In a 15.5 kV three-phase switch inside a tank of SF6, this part holds three live copper sleeves in line, 272 mm apart, and insulates them from each other and from the earthed steel at both ends, up to a 95 kV impulse. Heights run from the sleeves' lower shoulders, against which copper bars 60 mm wide are clamped from below: the sleeves are 44 mm across and 50 mm high, with a 38 mm waist from 22 to 28 mm, and a clear tube of 100 mm outside and 92 mm inside stands round each with its foot at 40 mm. Two steel end plates, 704 mm apart inside, each offer two 9 mm holes 29 mm up and 40 mm either side of the row; each sliding contact rod drags on its sleeve with about 80 N, rod friction and compressed gas together press down on the part with up to 480 N as the switch opens, and 200 bases are made a year.

This one piece is both beam and insulator, so I cast it in epoxy round the sleeves. It is poured under vacuum, because a bubble beside live copper would discharge and erode the resin. The resin fills each sleeve's waist and locks it endways.

The slab is 704 × 120 × 30 mm. At worst the 480 N all falls on the middle and bends it by 480 × 704 / 4 = 84,500 N mm. Through the middle sleeve, counting only 76 × 26 mm of resin, that is 9.9 MPa.

A neck round each sleeve runs 14 mm below the slab. Its sloping side adds 10 mm to the surface path from the live bar to the end plate.

Grooves 4 mm deep and 4.2 mm wide locate the tubes and hold their adhesive. Each end has two 14 mm pockets, 24 mm deep, for cast-in threaded inserts, since bolts would strip threads in resin. The nearest insert stays 43 mm from a live sleeve.

CAD program (CadQuery, mm):

```python
"""Switch base. A neck surrounds each contact sleeve. About the middle sleeve's shoulder."""

import cadquery as cq

PLAY = 0.2
PITCH = 272
HOUSING_X = PITCH + 80
BASE_Z, SLEEVE_Z, BASE_W, BASE_BOLTS = (600, 630), (586, 636), 120, (-40, 40)
CHAMBER_D = 100
CHAMBER_WALL = 4
SPIGOT = 4
SLEEVE_THREAD = 36


def turn(profile):
    """A profile of (diameter, z) revolved about z."""
    points = [(d / 2, z) for d, z in profile]
    return cq.Workplane("XZ").polyline(points).close().revolve(360, (0, 0, 0), (0, 1, 0))


SLEEVE = [(SLEEVE_THREAD - 2, -21), (SLEEVE_THREAD, -20), (SLEEVE_THREAD, 0), (44, 0), (44, 18), (38, 22), (38, 28), (44, 32), (44, SLEEVE_Z[1] - SLEEVE_Z[0])]  # from its shoulder
INSERT_D, INSERT_L = 14, 24

(low, high), top = (z - SLEEVE_Z[0] for z in BASE_Z), SLEEVE[-1][1]
outer, inner = CHAMBER_D + PLAY, CHAMBER_D - 2 * CHAMBER_WALL - PLAY

neck = turn([(0, 0), (60, 0), (70, low), (70, high), (64, top), (0, top)])
room = turn([(0, SLEEVE[0][1]), *SLEEVE, (0, top)]).union(
    turn([(outer, high), (outer, high - SPIGOT), (inner, high - SPIGOT), (inner, high)])
)

base = (
    cq.Workplane("XY", origin=(0, 0, low))
    .rect(2 * HOUSING_X, BASE_W)
    .extrude(high - low)
    .edges("|Z")
    .fillet(5)
)
for x in (-PITCH, 0, PITCH):
    base = base.union(neck.translate((x, 0, 0))).cut(room.translate((x, 0, 0)))
for s in (-1, 1):
    inserts = (
        cq.Workplane("YZ", origin=(s * HOUSING_X, 0, 0))
        .pushPoints([(y, (low + high) / 2) for y in BASE_BOLTS])
        .circle(INSERT_D / 2)
        .extrude(-s * INSERT_L)
    )
    base = base.cut(inserts)

result = base
```
